The outboard half of a track-carrying wheel, which also joins the wheel's other two pieces. Datum: the frame plate's outer face, z outboard.

The wheel turns on a fixed 6 mm steel sleeve from z = 1 to 29. The track needs a running diameter of 50 mm out to about z = 40. Its outer guide horns have their guiding faces at z = 31.2 and reach 5 mm inside the running surface.

The inboard half has a 9.2 mm socket from z = 11 to 17 and its own bearing land centred at z = 3.7. A cover enters from outside: its collar is up to 11.88 mm across and runs from z = 27.5 to 35.2, with a 16.4 mm flat behind it at z = 35.2 and a dished edge 39.6 mm across at z = 38.9 to 40.2.

A knock puts 40 N on the rim at z = 36. No lubrication, dry dusty floors. Volume: 18,000 a year.

Running dry on steel points to acetal, injection moulded. The piece is a cup open toward the track's groove, with a central stem, so the mould opens straight along the axle.

The rim spans z = 31.5 to 41. Its inner edge leaves the horns 0.3 mm and is chamfered to let them in. Walls are 1.6 mm.

A bearing land of 6.15 mm bore and 5 mm length sits at z = 21.9 to 26.9; behind it the bore is relieved. With the other land near z = 4, the knock loads this one with 40 x 32.3 / 20.7 = 62 N, or 62 / (6 x 5) = 2.1 MPa.

The stem is 9.28 mm where it grips the inboard half's socket, 0.08 mm oversize over 3 mm, and tapers below that to start easily. An 11.8 mm socket outside grips the cover's collar in the same way.

The part in FreeCAD (millimetres):

```python
"""Wheel outer disc. A cup that is open toward the groove, with the stem whose outer end turns on the sleeve."""

import math

import FreeCAD as App
import Part
from FreeCAD import Vector

WHEEL_D = 50
WHEEL_OUT, WHEEL_W = 41, 35
WHEEL_WALL = 1.6
RIM_W, INNER_RIM_W, RIM_LEAD = 9.5, 7.7, 0.5  # both rims are chamfered toward the groove
FACE_D, FACE_T, FACE_SUNK, FACE_DISH = 40, 1.3, 0.8, 3.7
FACE_BOSS_D = 16.4
FACE_COLLAR_D = 11.8
SLEEVE_L = 28
AXLE_WASHER_T = 1
AXLE_BORE, BORE_LAND, BORE_RELIEF = 6.15, 5, 0.15  # a straight land at each end of the hub, relieved between them
WAIST_D, WAIST_END, WAIST_GRIP = 9.2, 11, 6  # the stem that carries the inner disc
GATE_ROOM = 0.6  # under the ends of stem and collar
END_PLAY = 0.2  # at each end of the hub, set by the sleeve's length
PRESS = 0.08  # interference of the wheel's fits; on the axle its three mouldings are captive between washer and screw head
AXLE_SEAT = AXLE_WASHER_T + SLEEVE_L - END_PLAY
GROOVE = (WHEEL_OUT - WHEEL_W + INNER_RIM_W, WHEEL_OUT - RIM_W)  # between a wheel's rims


def section(points):
    """A half section in the XZ plane, from corners (r, z) or (r, z, radius)."""
    corners = [Vector(p[0], 0, p[1]) for p in points]
    edges = []
    start = end = None
    for i, p in enumerate(points):
        corner = corners[i]
        first = last = corner
        arc = None
        if len(p) == 3:
            a = (corners[i - 1] - corner).normalize()
            b = (corners[(i + 1) % len(corners)] - corner).normalize()
            half = a.getAngle(b) / 2
            first = corner + a * (p[2] / math.tan(half))
            last = corner + b * (p[2] / math.tan(half))
            middle = corner + (a + b).normalize() * (p[2] / math.sin(half) - p[2])
            arc = Part.Arc(first, middle, last).toShape()
        if end is None:
            start = first
        else:
            edges.append(Part.LineSegment(end, first).toShape())
        if arc:
            edges.append(arc)
        end = last
    edges.append(Part.LineSegment(end, start).toShape())
    return Part.Face(Part.Wire(edges))


RIM_R = WHEEL_D / 2
FACE_EDGE = WHEEL_OUT - FACE_SUNK
FACE_FOOT = FACE_EDGE - FACE_DISH
FACE_SEAT = FACE_FOOT - FACE_T
FACE_COLLAR_END = AXLE_SEAT - FACE_T
SOCKET_FLOOR = FACE_COLLAR_END - GATE_ROOM
WAIST_SEAT = WAIST_END + WAIST_GRIP
STEM_END = WAIST_END + GATE_ROOM

wall, back, socket, stem = WHEEL_WALL, GROOVE[1], FACE_COLLAR_D / 2, (WAIST_D + PRESS) / 2
edge, boss, bore = FACE_D / 2, FACE_BOSS_D / 2, AXLE_BORE / 2
web, land = FACE_EDGE - FACE_T - 0.1, SOCKET_FLOOR - BORE_LAND
disc = section([
    (bore, SOCKET_FLOOR), (socket - 0.1, SOCKET_FLOOR, 0.4), (socket, FACE_SEAT - 3), (socket, FACE_SEAT - 0.3), (socket + 0.3, FACE_SEAT),
    (boss - 0.3, FACE_SEAT), (boss, FACE_SEAT - 0.1), (edge, web), (edge + 0.1, WHEEL_OUT - 0.4),
    (edge + 2, WHEEL_OUT - 0.4), (edge + 2.4, WHEEL_OUT), (RIM_R - 0.1, WHEEL_OUT, 1.2), (RIM_R, back + RIM_LEAD), (RIM_R - RIM_LEAD, back),
    (RIM_R - wall, back), (RIM_R - wall - 0.15, WHEEL_OUT - wall - 0.4, 0.5), (edge + wall, WHEEL_OUT - wall - 0.4),
    (edge + wall - 0.6, web - wall + 0.2), (socket + wall + 0.1, FACE_SEAT - wall - 0.1, 0.6), (socket + wall - 0.1, SOCKET_FLOOR - wall, 1),
    (stem + 0.75, SOCKET_FLOOR - wall, 0.8), (stem + 0.65, WAIST_SEAT), (stem, WAIST_SEAT), (stem, WAIST_SEAT - 3), (stem - 0.25, STEM_END),
    (bore + BORE_RELIEF + 0.1, STEM_END), (bore + BORE_RELIEF, land - 0.5), (bore, land),
]).revolve(Vector(0, 0, 0), Vector(0, 0, 1), 360)

result = disc
Part.show(result)
```
